- Closes six 36 mm holes on a 92 circle in a flat plate, and lifts to let gas past when a filter clogs.
- Seals through two bonded rubber rings, 3 thick: one 142 outside and 136 inside, one 36 outside and 30 inside. Both must sit concentric with the guide.
- Guide: a fixed 28 mm shank on the plate's axis.
- Spring on top: 53 outside, 44 inside, 365 N when closed.
- Opens at about 0.026 MPa and travels 5, up to a fixed stop ring 42 outside and 29 inside.
- It may lift unevenly but must never jam.
- Air, water vapour and oil mist at 5 to 80 C.
- 600 needed yearly.

Jamming open or shut is the failure to avoid, so the guide is loose and short. The bore is 29 on a 28 shank. Between seat and stop the disc can tilt only 5 / (71 + 21), about 3 degrees. With 4 mm of bore length, it would bind only near 9.

The blank is laser cut from 5 mm S235, 142 across, then turned. Two rebates, 1 deep, are cut in the lower face, one at the rim and one round the bore. They centre the rubber rings for bonding and leave them 2 proud, so only rubber touches the plate.

The disc weighs 0.58 kg and adds 6 N to the spring. Over the 14,300 mm2 between the middles of the rings, 371 N opens at 0.026 MPa.

CAD program (FreeCAD, mm):

```python
"""Relief disc. Two turned rebates locate its facing rings."""

import FreeCAD as App
import Part
from FreeCAD import Vector

LIGHT_T = 5
DISC_D, GUIDE_BORE = 142, 29  # seat and stop let the disc tilt 3 degrees, and its bore is free to 9
FACING_D = 36
FACING_W = 3
REBATE = 1


def ring(outside, bore, height):
    """A ring or tube standing on z = 0."""
    return Part.makeCylinder(outside / 2, height).cut(Part.makeCylinder(bore / 2, height))


part = ring(DISC_D, GUIDE_BORE, LIGHT_T)
part = part.cut(ring(DISC_D + 2, DISC_D - 2 * FACING_W, REBATE))
part = part.cut(Part.makeCylinder(FACING_D / 2, REBATE))

result = part
Part.show(result)
```
